- Joins the end of a cabinet's front beam to a corner post. Two per machine, 100 a year.
- Beam and post meet end to side, and their inner faces are flush.
- Datum: a point on the beam's centreline, 11 mm before the seam; outward is toward the post.
- Beam: 60 high, M4 threads at the datum, 8 above and below the centreline.
- Post: M4 threads 45 outward, 20 above and below.
- The side window's seal starts 52.5 outward and must stay free.
- Load: someone leans on the middle of the beam with 200 N, downward or inward; each end takes 100 N.
- It is fitted after beam and post, through the open roof, and stays visible from inside.

Because the two faces are flush, a flat plate can bridge the seam with no bend or step. It is cut by laser from 3 mm 5052-H32 and tumbled so that no edge cuts a hand.

- The outline widens from 32 mm at the beam to 56 mm at the post, following the two pairs of holes with at least 6 mm from each hole's middle to the edge.
- It ends 51 outward, 1.5 mm clear of the window's seal.
- The inward push decides the thickness. At the post's screws the moment is 100 × 45 = 4,500 N mm. Less the two holes, about 45 mm of the plate's width is left there, so the section has 67 mm³ and sees 67 MPa, roughly a third of the yield stress.
- Downward load acts in the plate's own plane, where it is far stiffer.
- The shape is symmetrical, so one part serves both ends of the beam.

CAD program (CadQuery, mm):

```python
"""Beam plate."""

import cadquery as cq

BOTH = (-1, 1)
CLEAR = {2.5: 2.9, 3: 3.4, 4: 4.5, 5: 5.5, 6: 6.6}
WIDTH = 550
FRAME_WEB = 24
BEAM_PLATE_T, BEAM_PLATE_HOLES = 3, ((206, 8), (WIDTH / 2 - FRAME_WEB, 20))  # across, and to each side of the beam's middle


(inner, inner_z), (outer, outer_z) = BEAM_PLATE_HOLES
reach = outer - inner

result = (
    cq.Workplane("XY")
    .polyline([(-9, -inner_z - 8), (reach + 6, -outer_z - 8), (reach + 6, outer_z + 8), (-9, inner_z + 8)])
    .close()
    .extrude(BEAM_PLATE_T)
    .edges("|Z")
    .fillet(3)
    .faces(">Z")
    .workplane(origin=(0, 0, 0))
    .pushPoints([(x, s * y) for x, y in ((0, inner_z), (reach, outer_z)) for s in BOTH])
    .hole(CLEAR[4])
)
```
